It carries the flap through which a plate reader's drawer comes out, and gives the flap a face to close on, so that no light passes. Sizes in mm from the middle of the flap's hinge axis.
- Fit on a housing wall that passes 7 behind the axis and leans back by 6°. Its doorway is 130 wide, from 4.5 to 43.5 up.
- The wall has two 3.4 holes, 72 to each side and 46.7 up, for 2.9 tapping screws from inside.
- Pass a drawer 116 wide, from 7.5 to 25 up with its plate, sagging 1.1.
- Hold the flap's 2 mm pins. The flap is 152 wide, and its upright inner face lies 4.4 behind the axis.
- Support the closing spring's leg, 2.7 to 5 below the axis, on a face 1.9 behind it.
- House a reed switch 13 x 4 x 3 opposite the flap's magnet, 45.5 up.
- Stand in a recess of the shelf in front. Its floor is 6 below the axis and 164 wide.
- Wiped with 70% ethanol; 1,000 yearly.

The wall leans and the flap stands upright, so the frame is a wedge: 2 mm thick at its foot and about 8 mm at the top. Solid, the top would sink and warp in moulding. I hollow it from behind and leave a 2 mm face. The reed switch fits into that hollow, with only those 2 mm between it and the magnet.

ABS, injection moulded, suits a small shaped part that carries only a light flap.

The opening is 124 x 35 mm. It leaves the drawer 4 mm at each side and 3 mm below, more than its 1.1 mm of sag. Round it lies a flat face on which the flap can shut out light.

A lug at each end, 4.1 mm thick, is drilled 2.1 mm so that the pins turn freely. The lugs leave the flap 0.4 mm a side. Between them runs a sill for the spring's leg.

Two bosses take the screws. Their holes are cored small, then drilled to 2.3 mm square to the leaning wall, 6° off the mould's pull.

The part in FreeCAD (millimetres):

```python
"""Door frame."""

import math

import FreeCAD as App
import Part
from FreeCAD import Vector

UP = Vector(0, 0, 1)
DOWN = Vector(0, 0, -1)
RIGHT = Vector(1, 0, 0)
pin_d = 2  # hinge pins
seam = 71
side_draft = 6
side_x = 141.8
lane = -60  # middle of the drawer's path
frame_x = 143
frame_half = 81
frame_z = (79, 137)
door_half = 76
door_t = 2.5
pivot_x = 147.4
pivot_z = 84.5
pivot_r = 2.2
SIDE = App.Placement(Vector(side_x, lane, seam), App.Rotation(Vector(0, 1, 0), -side_draft))


def span(middle, size):
    return middle - size / 2, middle + size / 2


def outline(x, y, z, r=0):
    """A rectangular wire at height z with corners r."""
    (x0, x1), (y0, y1) = x, y
    if not r:
        corners = [(x0, y0), (x1, y0), (x1, y1), (x0, y1), (x0, y0)]
        return Part.makePolygon([Vector(px, py, z) for px, py in corners])
    centres = [(x1 - r, y1 - r, 0), (x0 + r, y1 - r, 90), (x0 + r, y0 + r, 180), (x1 - r, y0 + r, 270)]
    arcs = [Part.makeCircle(r, Vector(px, py, z), UP, a, a + 90) for px, py, a in centres]
    edges = []
    for arc, following in zip(arcs, arcs[1:] + arcs[:1]):
        start = arc.valueAt(arc.LastParameter)
        end = following.valueAt(following.FirstParameter)
        edges += [arc, Part.makeLine(start, end)]
    return Part.Wire(edges)


def block(x, y, z, r=0, angle=0):
    """A rectangle with corners r, extruded from z[0] up to z[1] and narrowing by the draft angle."""
    inset = (z[1] - z[0]) * math.tan(math.radians(angle))
    bottom = outline(x, y, z[0], r)
    top = outline((x[0] + inset, x[1] - inset), (y[0] + inset, y[1] - inset), z[1], r - inset if r else 0)
    return Part.makeLoft([bottom, top], True, True)


def peg(point, way, d, length, angle=0):
    if angle:
        return Part.makeCone(d / 2, d / 2 - length * math.tan(math.radians(angle)), length, point, way)
    return Part.makeCylinder(d / 2, length, point, way)


# x along the door, y up, z out of the frame, with the hinge axis at the origin
FLAP = App.Placement(
    Vector(pivot_x, lane, pivot_z),
    App.Rotation(Vector(0, 1, 0), Vector(0, 0, 1), Vector(1, 0, 0)),
)
frame_face = frame_x - pivot_x
wall = FLAP.inverse() * SIDE


def arched(half, low, high, z, angle):
    """A panel whose top edge rises 2.5 in the middle; low and high are heights over the bench."""
    rise = 2.5
    height = z[1] - z[0]
    radius = (half**2 + rise**2) / (2 * rise)
    panel = block((-half, half), (low - pivot_z, high - pivot_z + 2 * rise), z, angle=angle)
    arch = Part.makeCone(
        radius,
        radius - height * math.tan(math.radians(angle)),
        height,
        Vector(0, high - pivot_z + rise - radius, z[0]),
    )
    return panel.common(arch)


def frame_outside():
    ear_w = frame_half - door_half - 0.9
    x = -ear_w / 2
    points = [
        Vector(x, -pivot_r, 0),
        Vector(x, -pivot_r, frame_face + door_t),
        Vector(x, -2.8, frame_face + door_t),
        Vector(x, -2.8, frame_face),
        Vector(x, pivot_r, frame_face),
        Vector(x, pivot_r, 0),
    ]
    edges = [Part.makeLine(a, b) for a, b in zip(points, points[1:])]
    edges.append(Part.Arc(points[-1], Vector(x, 0, pivot_r), points[0]).toShape())
    lug = Part.Face(Part.Wire(edges)).extrude(RIGHT * ear_w)
    lug = lug.common(block(span(0, ear_w), (-3, pivot_r), (frame_face, 3), angle=1))

    panel = arched(frame_half, *frame_z, (-14, frame_face), 1)
    behind = Part.makeBox(30, 200, 120, Vector(-30, -100, -20))
    panel = panel.cut(behind.transformed(wall.toMatrix()))
    sill = block(span(0, 2 * frame_half - 1), (frame_z[0] - pivot_z + 0.2, -2.7), (frame_face, frame_face + door_t))
    lugs = [lug.translated(Vector(x, 0, 0)) for x in span(0, 2 * frame_half - 1 - ear_w)]
    return panel.multiFuse([sill] + lugs).removeSplitter()


drilled = True

screws = [wall.multVec(Vector(0, y, 60.5)) for y in (-72, 72)]
way = wall.Rotation.multVec(RIGHT)

hollow = arched(frame_half - 2, 92, frame_z[1] - 2, (-14, frame_face - 2), 1)
for p in screws:
    hollow = hollow.cut(peg(Vector(p.x, p.y, frame_face), DOWN, 7, 12, 1))

part = frame_outside().cut(hollow)
part = part.cut(block((-62, 62), (89 - pivot_z, 124 - pivot_z), (-14, frame_face), 2, 1))
for p in screws:
    part = part.cut(peg(p + Vector(0, 0.4, -1), UP, 1.4, 6.9))  # cored, then drilled square to the side wall
if drilled:
    for p in screws:
        part = part.cut(peg(p, way, 2.3, 6.5))
    for x in (-frame_half, door_half):
        part = part.cut(peg(Vector(x, 0, 0), RIGHT, pin_d + 0.1, frame_half - door_half))

result = part.removeSplitter()
Part.show(result)
```
